A welding jig stands on a steel fixture plate that can turn upside down. Its feet are welded on, but if those welds fail it must not fall. One stop on each side catches it: two per cell, 300 a year. The plate turns about a level axis that runs from one stop toward the other.

Heights are from the fixture plate. The jig's base is 20 mm thick and lies from 10 to 30 mm. Its straight edge runs at least 250 mm to either side of the stop's middle. The gap from the edge to the stop's front face is 10 mm on one side of the jig and 5 mm on the other. Two steel pins, 12 x 40 mm, go through each stop and reach over the base without touching it. A gusset, 8 mm thick and 56 mm high, backs the stop near its middle.

Jig and work weigh about 60 kg, so each stop may have to hold 300 N away from the plate. Their centre of gravity lies about 75 mm along the edge from the stop's middle. The fixture carries welding current and is kept bare and oiled.

The stop is welded to a steel plate and must hold pressed pins, so it is S235, 20 mm thick, laser-cut. Only the two pin holes are drilled and reamed, to 12 mm.

Their centres lie 36.5 mm above the fixture plate. The pins' undersides are then at 30.5 mm, 0.5 mm over the jig's base: close enough to catch it, but clear in normal use. Pressed in flush with the back, a 40 mm pin stands out 20 mm. That covers the base by 10 mm on one side of the jig and 15 mm on the other.

The holes are 110 mm apart, 30 mm from one end of the stop and 40 mm from the other. The jig's centre of gravity lies 20 mm beyond one of them, so upside down the base tips on that pin until its far end bears toward the fixture plate. That one pin then takes the stop's whole load, about 320 N. At its tip, 20 mm out, this bends it with 38 MPa, which is little for 12 mm steel.

The stops alone don't make the jig safe. They hold it away from the plate, but halfway round its whole 600 N acts along the stops, and with failed welds it would slide out from under the pins. So the fixture's designer is asked for a steel bar at the middle of each end of the jig's base, 20 mm thick, 40 mm high and 100 mm long, welded to the fixture plate 2 mm from the base. The base can then slide only 2 mm either way and stays under the pins, so the stop needs no other shape. Without these bars the stops must not be relied on.

The stop is 180 mm long, for a long weld. It is 48 mm high over the pins and rises to 62 mm in the middle, where the gusset needs a face 56 mm high.

The part in CadQuery (millimetres):

```python
"""Side stop, drawn lying flat: x runs along it, y is the height above the fixture plate, and z = 0 is the front face, toward the jig."""

import cadquery as cq

DOWEL_D = 12
JIG_T = 20
JIG_GAP = 10

corners = [(-85, 0), (95, 0), (95, 48), (40, 48), (40, 62), (-30, 62), (-30, 48), (-85, 48)]
thickness = JIG_T
pins = [(x, JIG_GAP + JIG_T + 6.5) for x in (-55, 55)]

result = (
    cq.Workplane("XY")
    .polyline(corners)
    .close()
    .extrude(thickness)
    .edges("|Z and (not (<X or >X))")
    .fillet(4)
    .edges("|Z and (<X or >X) and (not <Y)")
    .fillet(6)
    .faces(">Z")
    .workplane(origin=(0, 0, 0))
    .pushPoints(pins)
    .hole(DOWEL_D)
)
```
